Each road wheel of a tracked robot turns on a fixed axle that stands out from a 10 mm steel arm with a 20.5 mm hole. Taking the arm's outer face as datum, the wheel's hub begins at 60 mm and is 52 mm long, with a 6204 bearing (20 x 47 x 14, inner ring 28.6 mm outside) at each end and a spacer tube between their inner rings; a 6 mm washer with a 13 mm hole and an M12 locknut close the outer end, and an M20 locknut on a 3 mm washer holds the axle behind the arm. The wheel's load acts at 90 mm and reaches 1,550 N over bumps, in mud and water, and 80 axles are made a year.

Bending at the arm governs: 1,550 N x 90 mm = 140 N m. On a 20 mm section (785 mm³) that is 178 MPa, repeated at every bump, so I use 42CrMo4 rather than mild steel. The tail stays plain for its first 9 mm, so no thread root lies at the arm's outer face. A sharp corner between tail and collar would raise the 178 MPa about threefold, to over 500 MPa, and could start a fatigue crack, so the corner has a 1 mm fillet, which holds the peak to about 380 MPa. On a plain collar the fillet would ride on the edge of the arm's 20.5 mm hole. So it is sunk in a groove in the collar's face, 1 mm deep and 25 mm across, and the collar seats flat around it.

The axle is turned from bar. A 41 mm collar spreads the clamping on the arm and is milled to a 36 mm hexagon, so a spanner can hold it. A 28 mm shank bridges the gap to the hub. Its end is the bearing's shoulder, just smaller than the 28.6 mm inner ring, so it can't rub the seal.

The 20 mm seat is finished to h7. It is 51.5 mm long, half a millimetre short of the hub, so the nut clamps the inner rings and not the axle's own step. Zinc plating keeps rust off.

The part in FreeCAD (millimetres):

```python
"""Stub axle."""

import math

import FreeCAD as App
import Part
from FreeCAD import Vector

TRACK_Y = 296
BEARING_BORE = 20
HUB_L = 52
HUB_Y = TRACK_Y - 30
STUB_Y, STUB_D, STUB_COLLAR, STUB_FLATS = 206, 28, (41, 8), 36
STUB_TAIL = 40
STUB_GROOVE = (25, 1)  # in the collar's face: diameter, and depth, which is also the radius of the fillet sunk in it
STUB_NOSE = 24
STUB_SHOULDER, STUB_SEAT = HUB_Y - STUB_Y, HUB_L - 0.5


def section(points):
    """The half section of a round piece from (radius, z) corners."""
    corners = [Vector(r, 0, z) for r, z in points]
    return Part.Face(Part.makePolygon(corners + corners[:1]))


def axle_section(shoulder):
    """M20 at the tail, a collar, the seat of two 6204 bearings, M12 at the nose."""
    collar, seat, seat_end = STUB_COLLAR[0] / 2, BEARING_BORE / 2, shoulder + STUB_SEAT
    end = seat_end + STUB_NOSE
    groove, deep = STUB_GROOVE[0] / 2, STUB_GROOVE[1]
    return [(0, -STUB_TAIL), (8.2, -STUB_TAIL), (10, 1.8 - STUB_TAIL), (10, deep), (groove - deep, deep), (groove, 0), (collar, 0), (collar, STUB_COLLAR[1]), (STUB_D / 2 + 3, STUB_COLLAR[1]), (STUB_D / 2, STUB_COLLAR[1] + 3),
            (STUB_D / 2, shoulder), (seat, shoulder), (seat, seat_end - 1), (seat - 1, seat_end), (6, seat_end), (6, end - 1.2), (4.8, end), (0, end)]


shoulder = STUB_SHOULDER

axle = section(axle_section(shoulder)).revolve(Vector(0, 0, 0), Vector(0, 0, 1), 360)
root = [e for e in axle.Edges if isinstance(e.Curve, Part.Circle)
        and abs(e.Curve.Radius - 10) < 1e-4 and abs(e.Curve.Center.z - STUB_GROOVE[1]) < 1e-4]
axle = axle.makeFillet(STUB_GROOVE[1], root)  # where the tail meets the collar

# hexagon for the spanner
corner = STUB_FLATS / 2 / math.cos(math.radians(30))
hexagon = Part.makePolygon([Vector(corner * math.cos(math.radians(60 * i)), corner * math.sin(math.radians(60 * i)), 0)
                            for i in range(6)] + [Vector(corner, 0, 0)])
spanner = Part.Face(hexagon).extrude(Vector(0, 0, STUB_COLLAR[1]))
axle = axle.cut(Part.makeCylinder(STUB_D, STUB_COLLAR[1]).cut(spanner))

result = axle
Part.show(result)
```
